- The moving jaw of a pipe wrench. It grips steel pipe of 10.3 to 48.3 mm against a fixed heel jaw, and is drawn in and out 50 mm by a nut.
- Datum, jaws shut: on the shank's axis at the nut's front face; x forward, y away from the heel jaw.
- Nut: x = -14 to 0; bore 16.5 mm, thread 20 mm across its roots, pitch 4.23 mm, 29° between flanks, right hand.
- Housing: a slot 11 mm wide to x = 18, opening to 16 mm at x = 39. A spring guide from x = 13 to 36 leaves 19.7 mm in height, and 6.9 mm from the middle on one side at x = 23 to 31.
- Heel teeth, 18 mm wide: from (47.5, -19.4) to (44.1, -42.3).
- Load on 1 inch pipe: 15 kN from mid-teeth to the middle of the nut's front face, 20° off the shank.
- Must not turn in the housing. Wet, gritty use, with knocks.
- 20,000 a year.

A 15 kN pull that misses the shank's axis by up to 29 mm calls for a tough steel, so this is 42CrMo4, drop forged and tempered to 40 HRC. The teeth get a further induction pass to 56 HRC to bite pipe.

The shank is 10 mm thick between ground flats, which stop it turning in the 11 mm slot. Thread is left only on the two narrow edges. It has rounded roots and runs out over three turns, to soften the notch where bending begins.

The neck swells from 9.8 to 15 mm, because the lever grows toward the head. At its thin end, with the edges rounded, the stress is 14,000 x 19 / 510 + 80 = about 600 MPa, against a yield near 1100. The throat behind the teeth is cut to a 4 mm radius.

Eight teeth at 2.9 mm pitch stand on an 18 mm wide pad. The tail reaches x = -61, so it is still in the nut at 50 mm of travel, though with less than half the thread in mesh.

The model, in CadQuery:

```python
"""Hook jaw."""

from math import atan, cos, degrees, hypot, radians, sin, tan
import cadquery as cq

FORGE_DRAFT = 6
STOCK = 1
FLAT_STOCK = 0.8
THREAD_D, PITCH, THREAD_DEEP, THREAD_ROOT, THREAD_ANGLE = 19.5, 25.4 / 6, 2, 1.8, 29
THREAD_START, THREAD_TURNS, THREAD_R = -65.5, 15, 0.6
RUN_OUT = 3  # turns in which the groove rises out of the shank
TAIL, TAIL_SLOPE, OVAL_X, OVAL_LONG, OVAL_WIDE, PANEL_FROM, PANEL_WIDE = -61, 3.5, -48, 15, 8, -38, 7.5
SHANK_END, PANEL_TO, PANEL_DEEP, PANEL_DRAFT = 18, 10, 2, 15
SHANK_THICK, NECK_THICK, HEAD_THICK, BACK_THICK, SWELL_TO, CROWN_TO, JAW_WIDE = 10, 9.8, 15, 10, 39, 53, 18
NECK_X, NECK_Y, HEAD_X, HEAD_R = 0, THREAD_D / 2 - 0.1, 68, 3
PAD_FRONT, PAD_BACK, PAD_TOP, PAD_TIP, PAD_BLEND = 45.5, 56.5, -7, -43, 2.5
HEAD = [(NECK_X, NECK_Y, 0), (NECK_X, -NECK_Y, 0), (39, -NECK_Y, 20), (50, -13.5, 0), (50, PAD_TIP + 1, 0),
        (PAD_BACK, PAD_TIP + 1, 7), (HEAD_X, -25.5, 42), (HEAD_X, NECK_Y, 21)]
JAW_PAD = [(PAD_FRONT, PAD_TIP, 1.5), (PAD_BACK, PAD_TIP, 5), (PAD_BACK, PAD_TOP, 5.3), (PAD_FRONT, PAD_TOP, 5.3)]
FLATS = [(TAIL, SHANK_END, SHANK_THICK), (SWELL_TO, HEAD_X, JAW_WIDE)]  # ground: from, to, thickness
HOOK_TEETH, THROAT, THROAT_R = (47.5, -17.5, 0), (-3.6, 1.5), 4
TEETH, TOOTH_PITCH, TOOTH_SLOPE, ROOT_R = 8, 2.9, 35, 0.5


def outline(plane, corners, inset=0):
    """A closed wire on a workplane from corners (x, y, radius). Counterclockwise corners may be moved in by inset."""
    for k, (x, y, r) in enumerate(corners):
        corner = cq.Vector(x, y)
        back = (cq.Vector(*corners[k - 1][:2]) - corner).normalized()
        ahead = (cq.Vector(*corners[(k + 1) % len(corners)][:2]) - corner).normalized()
        middle, half = (back + ahead).normalized(), back.getAngle(ahead) / 2
        shift = inset if ahead.cross(back).z > 0 else -inset
        corner = corner + middle * (shift / sin(half))
        r = r - shift if r else 0
        start = corner + back * (r / tan(half))
        plane = plane.lineTo(start.x, start.y) if k else plane.moveTo(start.x, start.y)
        if r:
            plane = plane.threePointArc(corner + middle * (r / sin(half) - r), corner + ahead * (r / tan(half)))
    return plane.close()


def drafted(corners, base, top, angle):
    """The outline raised from z = base to top, its walls leaning in by angle."""
    inset = abs(top - base) * tan(radians(angle))
    low = outline(cq.Workplane(origin=(0, 0, base)), corners).val()
    high = outline(cq.Workplane(origin=(0, 0, top)), corners, inset).val()
    return cq.Workplane(obj=cq.Solid.makeLoft([low, high], True))


def rim(body):
    """The upper edges of the walls that rise from the parting plane."""
    walls = body.faces().filter(lambda f: f.BoundingBox().zmin < 0.1)
    return walls.edges().filter(lambda e: e.BoundingBox().zmin > 1)


def thread_turn(root_d, r=0, rise=0):
    """One turn of the thread's groove along x. It opens outward from its root, which has corners r and may rise."""
    root, deep = root_d / 2, THREAD_DEEP + 0.2
    crest, mouth = root + deep, THREAD_ROOT / 2 + deep * tan(radians(THREAD_ANGLE / 2))
    cone_angle = degrees(atan(rise / PITCH)) if rise else 360  # 360 stands for a plain cylinder
    helix = cq.Wire.makeHelix(hypot(PITCH, rise), PITCH, root, angle=cone_angle)
    groove = outline(
        cq.Workplane("XZ"),
        [(root, -THREAD_ROOT / 2, r), (crest, -mouth, 0), (crest, mouth, 0), (root, THREAD_ROOT / 2, r)],
    ).sweep(helix, isFrenet=True)
    return groove.rotate((0, 0, 0), (0, 1, 0), 90)


def tooth_gaps(plane, run_out):
    """The room in front of a row of saw teeth: tips along -y, metal at +x. Past the last tip the face falls away by run_out."""
    run = TOOTH_PITCH * cos(radians(TOOTH_SLOPE)) ** 2
    last, past = -TEETH * TOOTH_PITCH, 4
    corners = [(-past, 2, 0), (0, 2, 0)]
    for k in range(TEETH):
        corners += [(0, -k * TOOTH_PITCH, 0), (run * tan(radians(TOOTH_SLOPE)), -k * TOOTH_PITCH - run, ROOT_R)]
    return outline(plane, corners + [(0, last, 0), (past * tan(radians(run_out)), last - past, 0), (-past, last - past, 0)])


def hook_forging():
    """The hook jaw as forged."""
    top, edge = SHANK_THICK / 2 + FLAT_STOCK, PANEL_WIDE / 2
    # the head, which swells from the neck and thins toward its back, and the pad that carries the teeth
    above = outline(
        cq.Workplane("XZ"),
        [(NECK_X - 1, NECK_THICK / 2, 0), (SHANK_END, NECK_THICK / 2, 15), (SWELL_TO, HEAD_THICK / 2, 40),
         (CROWN_TO, HEAD_THICK / 2, 40), (HEAD_X + 2, BACK_THICK / 2, 0), (HEAD_X + 2, JAW_WIDE, 0), (NECK_X - 1, JAW_WIDE, 0)],
    ).extrude(HEAD_X, both=True)
    forging = drafted(HEAD, 0, JAW_WIDE / 2, FORGE_DRAFT).cut(above)
    forging = rim(forging).filter(lambda e: e.BoundingBox().xlen > 1).fillet(HEAD_R)
    forging = forging.union(drafted(JAW_PAD, 0, JAW_WIDE / 2 + FLAT_STOCK, FORGE_DRAFT))
    # only the pad stands higher than JAW_WIDE / 2; its walls meet the head below that
    pad = forging.faces().filter(lambda f: f.BoundingBox().zmax > JAW_WIDE / 2)
    forging = pad.edges().filter(lambda e: 0.1 < e.BoundingBox().zmax < JAW_WIDE / 2).fillet(PAD_BLEND)
    # the shank, with rounded ends and two sunk panels
    sections = [
        cq.Workplane(origin=((TAIL + SHANK_END) / 2, 0, z))
        .slot2D(SHANK_END - TAIL - 2 * TAIL_SLOPE * inset, THREAD_D + (2 - 3 * inset) * STOCK)
        .val()
        for z, inset in ((0, 0), (top / 2, 0.35), (top, 1))
    ]
    forging = forging.union(cq.Workplane(obj=cq.Solid.makeLoft(sections)))
    panel = drafted(
        [(PANEL_FROM - 0.8, -edge, 0.9), (PANEL_TO, -edge, 3), (PANEL_TO, edge, 3), (PANEL_FROM - 0.8, edge, 0.9),
         (PANEL_FROM + 0.3, 0, 8)],
        top, top - PANEL_DEEP - FLAT_STOCK, PANEL_DRAFT,
    )
    oval = (
        cq.Workplane(origin=(OVAL_X, 0, top))
        .slot2D(OVAL_LONG, OVAL_WIDE)
        .extrude(-PANEL_DEEP - FLAT_STOCK, taper=PANEL_DRAFT)
    )
    return forging.cut(panel).cut(oval).mirror("XY", union=True)


root_d, rise = THREAD_D - 2 * THREAD_DEEP, THREAD_DEEP / RUN_OUT
hook = hook_forging()
# turned edges of the shank; the centre hole in its tail is left out
hook = hook.cut(
    cq.Workplane("YZ", origin=(TAIL - 1, 0, 0)).circle(THREAD_D).circle(THREAD_D / 2).extrude(SHANK_END - TAIL)
)
# ground flats of shank and pad
for start, end, thick in FLATS:
    for side in (1, -1):
        hook = hook.cut(
            cq.Workplane(origin=((start + end) / 2, 0, side * (thick / 2 + 1))).box(end - start, 100, 2)
        )
# teeth and throat
hook = hook.cut(tooth_gaps(cq.Workplane(origin=HOOK_TEETH), TOOTH_SLOPE).extrude(JAW_WIDE, both=True))
hook = hook.cut(cq.Workplane(origin=HOOK_TEETH).moveTo(*THROAT).circle(THROAT_R).extrude(JAW_WIDE, both=True))
# thread, and its run-out
turn = thread_turn(root_d, THREAD_R)
hook = hook.cut(
    cq.Workplane().newObject([turn.val().translate(cq.Vector(THREAD_START + k * PITCH, 0, 0)) for k in range(THREAD_TURNS)])
)
for k in range(RUN_OUT):
    turn = thread_turn(root_d + 2 * k * rise, THREAD_R, rise)
    hook = hook.cut(turn.translate((THREAD_START + (THREAD_TURNS + k) * PITCH, 0, 0)))

result = hook
```
